Behind a rail inspection vehicle runs a small camera module on its own wheels. Design the bar between their two ball joints.

The joints are bought rod ends of zinc-plated steel with male M16 threads. Their eyes are 250 mm apart, centre to centre. On each, the thread begins 26 mm from the eye's centre and ends at 66 mm, and an M16 jam nut, 24 mm across flats and 8 mm thick, locks it. Each eye sits in a fork that reaches 22 mm past the eye's centre towards the bar, and the bar swings 15° every way.

The coupling must hold 2 kN, in pull when towing and in push when braking. It hangs low, in spray and grit, and is unhitched by hand every night. We build 20 a year.

Pull and push are both 2 kN along the bar, and rust in the threads would spoil later adjustment. I choose solid round bar in 303 stainless, which cuts well and needs no coating to be knocked off. The rod ends' zinc-plated threads can still rust in it once water gets in, so they are greased before they are screwed in.

The bar is 166 mm long, so each end stands 42 mm from its eye. That is 20 mm clear of the fork and leaves room for the jam nut. It also puts 24 mm of the rod end's thread into the bar, one and a half diameters. The M16 threads are 30 mm deep, so the rod ends can be screwed further in to set the length.

The diameter is 26 mm. Round the thread, 2,000 N over 330 mm² is only 6 MPa; the size comes from the jam nut, which needs a face 24 mm across inside the 1 mm chamfer. The lathe faces, chamfers and taps each end.

A bar that is round all along gives a spanner no hold, and turns with the jam nut. So this one has two milled flats at its middle, 22 mm across and 20 mm long. The bar is solid there and keeps 490 mm², more than round the thread.

The model, in FreeCAD:

```python
"""Drawbar."""

import FreeCAD as App
import Part
from FreeCAD import Vector

Z = Vector(0, 0, 1)
PITCH = {3: 0.5, 4: 0.7, 5: 0.8, 6: 1, 8: 1.25, 10: 1.5, 12: 1.75, 16: 2}
DECK_Y = 770
PAD_T = 15
HITCH_REACH = 50
ROD_END_SHOWN = 42
DRAWBAR_D = 26
FLATS_W, FLATS_L = 22, 20  # across the flats, and along the bar
TOW_T = 15
TRAILER_Y = 1150


def holes(shape, points, d, way, depth):
    return shape.cut([Part.makeCylinder(d / 2, depth, p, way) for p in points])


def tapped(shape, points, m, way, depth):
    """Blind threads, with the core drilled three pitches further."""
    shape = holes(shape, points, m, way, depth)
    return holes(shape, points, m - PITCH[m], way, depth + 3 * PITCH[m])


HITCH_Y = (DECK_Y + PAD_T + HITCH_REACH, TRAILER_Y - TOW_T - HITCH_REACH)
DRAWBAR_L = HITCH_Y[1] - HITCH_Y[0] - 2 * ROD_END_SHOWN

bar = Part.makeCylinder(DRAWBAR_D / 2, DRAWBAR_L)
bar = bar.makeChamfer(1, [e for e in bar.Edges if isinstance(e.Curve, Part.Circle)])
bar = tapped(bar, [Vector(0, 0, 0)], 16, Z, 30)
bar = tapped(bar, [Vector(0, 0, DRAWBAR_L)], 16, Vector(0, 0, -1), 30)
for x in (FLATS_W / 2, -FLATS_W / 2 - DRAWBAR_D):  # flats for the spanner that holds the bar against a jam nut
    corner = Vector(x, -DRAWBAR_D / 2, (DRAWBAR_L - FLATS_L) / 2)
    bar = bar.cut(Part.makeBox(DRAWBAR_D, DRAWBAR_D, FLATS_L, corner))

result = bar
Part.show(result)
```
